A track sprocket has to be carried on a gearmotor's 4 mm D shaft, 3.5 mm across its flat. Distances run outward from the motor's mounting face: the shaft ends at 11.5 mm with its flat on the last 8 mm, and screw heads on the frame reach 3.2 mm. The sprocket has two 2 mm discs, at 15 to 17 and 32 to 34 mm, with an 11 mm diameter spacer between them. Their D-shaped holes are 9.1 mm in diameter with the flat 3.5 mm from the axis. A cap with a 3.2 mm hole closes the outside, its 0.4 mm boss entering the last disc. Torque is 0.25 N m, or 0.75 stalled, with 37 N of track pull at 24.5 mm. Make 600 a year.

One part has to grip a short shaft, drive two discs and keep their teeth in line. I turn it from brass C360, which cuts, reams and taps cleanly.

- The 11 mm body starts 3.5 mm from the motor's face, clear of the screw heads, and its shoulder locates the first disc.
- An 8.9 mm spigot carries both discs. One milled flat, 3.4 mm from the axis, drives them and sets their angle. The 0.1 mm of play around the spigot lets a centred disc turn 2° either way, 0.7 mm at the teeth, so both discs are turned the same way against the flat before they are clamped.
- The spigot stops 0.4 mm short of the cap's boss, so an M3 screw in its tapped end clamps discs and spacer hard against the shoulder.
- A 4.02 mm bore, 9 mm deep, takes the 8 mm of shaft that enters it. Its drilled end stays within the body, so the spigot's root is solid.
- An M3 set screw bears on the shaft's flat through 3.5 mm of wall. Its hole faces the same way as the spigot's flat, so both are machined in one set-up.

CAD program (CadQuery, mm):

```python
"""Drive hub.

z runs outward from the body's inner end, 3.5 mm from the motor's face. HALF_W and the values in _Y run from the robot's middle, where that face is at 65.5.
"""

from math import radians, tan
import cadquery as cq

PLATE = 2  # wheel and sprocket discs
M3 = 3
TAP_DEPTH, TAP_DRILL, DRILL_DEPTH = 8, 2.5, 10  # blind M3 holes
LEAD_IN = 0.3  # chamfer
TRACK_Y = 90  # middle of each track
STANDOFF_L = 15
INNER_DISC_Y = TRACK_Y - STANDOFF_L / 2 - PLATE
OUTER_DISC_Y = TRACK_Y + STANDOFF_L / 2
CAP_BOSS_H = 0.4
SPROCKET_CAP_Y = OUTER_DISC_Y + PLATE
HALF_W = 67
SHAFT_D = 4
HUB_Y = HALF_W + 2  # clear of the motor screws' heads
HUB_D, HUB_BODY = 11, INNER_DISC_Y - HUB_Y
HUB_L = SPROCKET_CAP_Y - CAP_BOSS_H - 0.4 - HUB_Y  # ends short of the cap, so that the screw clamps discs and spacer
SPIGOT_D, SPIGOT_FLAT = 8.9, 3.4  # the flat, from the axis
HUB_BORE, HUB_BORE_L, HUB_PILOT = SHAFT_D + 0.02, 9, 3.8
SET_SCREW_AT = 4.5


def drill_point(d):
    """Length of a 118 degree drill's point."""
    return d / 2 / tan(radians(59))


def blind_hole(d, depth, pilot, pilot_depth=DRILL_DEPTH):
    """A tapped or reamed hole down from z = 0, with its chamfer and the drilled end below it."""
    return (
        cq.Workplane("XZ")
        .polyline([(0, 0), (0, -pilot_depth - drill_point(pilot)), (pilot / 2, -pilot_depth), (pilot / 2, -depth), (d / 2, -depth), (d / 2, -LEAD_IN), (d / 2 + LEAD_IN, 0)])
        .close()
        .revolve(360, (0, 0, 0), (0, 1, 0))
    )


flat = cq.Workplane("XY").box(HUB_D, HUB_D, HUB_L, centered=(False, True, False)).translate((SPIGOT_FLAT, 0, HUB_BODY))
set_screw = cq.Workplane("YZ", origin=(0, 0, SET_SCREW_AT)).circle(M3 / 2).extrude(HUB_D)

hub = (
    cq.Workplane("XY")
    .circle(HUB_D / 2)
    .extrude(HUB_BODY)
    .faces(">Z")
    .workplane()
    .circle(SPIGOT_D / 2)
    .extrude(HUB_L - HUB_BODY)
    .faces("<Z or >Z")
    .edges()
    .chamfer(LEAD_IN)
    .cut(blind_hole(HUB_BORE, HUB_BORE_L, HUB_PILOT).rotate((0, 0, 0), (1, 0, 0), 180))  # for the 4 mm D shaft
    .cut(blind_hole(M3, TAP_DEPTH, TAP_DRILL).translate((0, 0, HUB_L)))
    .cut(flat)
    .cut(set_screw)
)

result = hub
```
